In a tilting eyepiece tube a mirror must turn by exactly half the tube's angle, or the picture wanders. This part holds the mirror; 500 a year.

Datum: its 4 mm pivot pin, with x square to the mirror while the tube is level. The tube's hinge axis then lies at x = 8.8, z = 1.95, and the mirror's front face has to contain it. The glass is 39 wide, 34 long and 2 thick, from z = -19 to 15. A 4 mm drive pin, fixed to the swinging half, comes in from +y as far as y = 20. It stands at x = 17.6, z = 0 when level, and moves round the hinge from -10° to 60°, positive toward +z. Pivot and drive pin are both 9 mm from the hinge axis. The pocket is 47 mm wide. Stray light must not reflect from the part.

Pivot and drive pin lie on one circle about the hinge. Seen from the pivot, the pin therefore turns through half the hinge's angle, so a simple lever gives the ratio without gears.

The distance between the pins does change a little, from 17.2 to 18.0 mm. The lever's slot lets the pin move about 1 mm either way from 17.6, which covers it. The slot is 4.03 mm wide, so there is hardly any play.

I mill the part from 6061 aluminium and anodise it black against stray light. The glass is cemented to a flat at x = 6.8, which puts its front face at 8.8, on the hinge axis while the tube is level. The mirror turns about its own pivot, though, so the face meets the axis again only at 50°. At other angles the axis lies 8.6 to 9.0 mm from the pivot, square to the glass, so the face is up to 0.2 mm off it and the picture shifts by up to 0.4 mm. A face at 8.8 splits that error evenly. Behind the flat the body tapers to the pivot bore. It is 46.4 mm wide and has 0.3 mm on each side in the pocket. The lever is a 3.4 mm cheek on one flank, starting at y = 19.8, just outside the glass.

The model, in build123d:

```python
"""Mirror carrier. About its pivot. The lever on its flank has a slot for the drive pin."""

import math
from build123d import *

TUBE_TILT = (-10, 60)
Y = Vector(0, 1, 0)
Z = Vector(0, 0, 1)
CUT = Mode.SUBTRACT


def side(y):
    """The plane at y, with u = x and v = z."""
    return Plane.XZ.offset(-y)


def outline(corners, plane=Plane.XY, inset=0.0):
    """A polygon with rounded corners, drawn in by inset."""
    spots = [Vector(c[0], c[1]) for c in corners]
    hand = math.copysign(1, sum(a.cross(b).Z for a, b in zip(spots, spots[1:] + spots[:1])))
    bends = []
    for k, corner in enumerate(corners):
        come, go = (spots[k] - spots[k - 1]).normalized(), (spots[(k + 1) % len(spots)] - spots[k]).normalized()
        turn = math.atan2(come.cross(go).Z, come.dot(go))
        inward = Z.cross(come + go).normalized() * hand
        spot = spots[k] + inward * (inset / math.cos(turn / 2))
        r = corner[2] if len(corner) > 2 else 0
        r = r and max(r - inset * hand * math.copysign(1, turn), 1.0)
        reach, sag = r * math.tan(abs(turn) / 2), r / math.cos(turn / 2) - r
        bends.append((spot - come * reach, spot + inward * (sag * hand * math.copysign(1, turn)), spot + go * reach))
    edges = []
    for (a, middle, b), following in zip(bends, bends[1:] + bends[:1]):
        if (a - b).length > 1e-6:
            edges.append(Edge.make_three_point_arc(a, middle, b))
        if (b - following[0]).length > 1e-6:
            edges.append(Edge.make_line(b, following[0]))
    return plane * Face(Wire(edges))


def stack(*faces, smooth=False):
    """The solid through a row of sections."""
    return Solid.make_loft([face.outer_wire() for face in faces], ruled=not smooth)


def slab(corners, plane, a, b, inset=0.0, draft=0.0):
    """An outline drawn from plane(a) to plane(b), narrowing by the draft."""
    first = outline(corners, plane(a), inset)
    if draft:
        return stack(first, outline(corners, plane(b), inset + abs(b - a) * math.tan(math.radians(draft))))
    return Solid.extrude(first, plane(b).origin - plane(a).origin)


def rod(d, a, b, end_d=None):
    """A round bar, or a cone, from point a to point b."""
    way = Vector(b) - Vector(a)
    start = Plane(origin=a, z_dir=way)
    return Solid.make_cone(d / 2, end_d / 2, way.length, start) if end_d else Solid.make_cylinder(d / 2, way.length, start)


def crosswise(d, x, z, y0, y1, end_d=None):
    return rod(d, (x, y0, z), (x, y1, z), end_d)


def slot_face(spot, size, angle, z):
    with BuildSketch() as slot:
        SlotOverall(*size, rotation=angle)
    return Pos(*spot, z) * slot.face()


MIRROR_ANGLE = 35
MIRROR_ARM = 9
MIRROR_T = 2
MIRROR_PIN_D = 4
PIVOT_ANGLE = 180 - MIRROR_ANGLE + sum(TUBE_TILT) / 4
MIRROR_FACE, MIRROR_SPAN = -MIRROR_ARM * math.cos(math.radians(PIVOT_ANGLE + MIRROR_ANGLE)), (-19, 15)  # from its pivot
TUBE_ROOM_HALF = 23.5
CARRIER_HALF, CARRIER_CHEEK_T, MIRROR_BACK = TUBE_ROOM_HALF - 0.3, 3.4, round(MIRROR_FACE - MIRROR_T, 1)
MIRROR_CARRIER_SIDE = [(MIRROR_BACK, MIRROR_SPAN[0], 0), (MIRROR_BACK, MIRROR_SPAN[1], 0), (MIRROR_BACK - 3, MIRROR_SPAN[1], 0), (-4, 3, 3), (-4, -3, 3), (MIRROR_BACK - 3, MIRROR_SPAN[0], 0)]
MIRROR_LEVER = [(MIRROR_BACK, -5, 2), (2 * MIRROR_ARM + 4.5, -5, 4), (2 * MIRROR_ARM + 4.5, 5, 4), (MIRROR_BACK, 5, 2)]
LEVER_OUTLINE = [MIRROR_CARRIER_SIDE[0], *MIRROR_LEVER, *MIRROR_CARRIER_SIDE[1:]]
LEVER_SLOT = ((2 * MIRROR_FACE, 0), (6, MIRROR_PIN_D + 0.03), 0)

with BuildPart() as carrier:
    add([slab(MIRROR_CARRIER_SIDE, side, -CARRIER_HALF, CARRIER_HALF), slab(LEVER_OUTLINE, side, CARRIER_HALF - CARRIER_CHEEK_T, CARRIER_HALF)])
    add(crosswise(MIRROR_PIN_D + 0.03, 0, 0, -30, 30), mode=CUT)
    extrude(side(CARRIER_HALF) * slot_face(*LEVER_SLOT, 0), amount=CARRIER_CHEEK_T, dir=-Y, mode=CUT)

result = carrier.part
```
